A tool hitch swings on two lower links, and each link needs a bearing at its front pivot.

Datum: the link's inner face.
- Link: steel, 20 mm thick, reamed 22 mm.
- Pivot: a fixed shoulder screw, 16 mm thick and 25 mm long, starting at the face of a 40 mm wide steel boss 4 mm inboard of the link. The screw's head ends the space on the outside.
- The link must float about 1 mm either way, because the two welded sides never match exactly, and it must not rub on the boss.

One link may have to take the whole pull of 3.9 kN. It swings 21.5° either side of level, slowly, in mud, and nobody will grease it. We need four a year.

Slow swinging under load, with dirt and no grease, calls for phosphor bronze: it runs on steel without seizing and does not rust. A polymer liner would be cheaper but picks up grit.

The bush fills the link's 20 mm and adds a 3 mm flange on the inner side. Over 23 mm of length and 16 mm of pin, 3.9 kN presses with 10.6 MPa, which is light for bronze.

The flange does the second job. In the 4 mm gap it leaves 1 mm of float and keeps steel off steel; the screw's length leaves the other millimetre outside. At 32 mm across it bears wholly on the boss.

The outside is 22.04 mm, a press fit in the reamed hole, with a lead-in at the far end. The bore is 16.2 mm, loose enough to turn with some dirt in it. It is turned from bar.

The model, in CadQuery:

```python
"""Pivot bush."""

import cadquery as cq

LEAD = 0.5
LINK_T = 20
PIN_D = 16
BUSH_D = 22
BUSH_FLANGE = 3

# Half the section (radius, z) of the bush.
BUSH_SECTION = [
    (PIN_D / 2 + 0.1, -BUSH_FLANGE),
    (16, -BUSH_FLANGE),
    (16, 0),
    ((BUSH_D + 0.04) / 2, 0),
    ((BUSH_D + 0.04) / 2, LINK_T - LEAD),
    (BUSH_D / 2 - LEAD, LINK_T),
    (PIN_D / 2 + 0.1, LINK_T),
]

result = (
    cq.Workplane("XZ")
    .polyline(BUSH_SECTION)
    .close()
    .revolve(360, (0, 0, 0), (0, 1, 0))
)
```
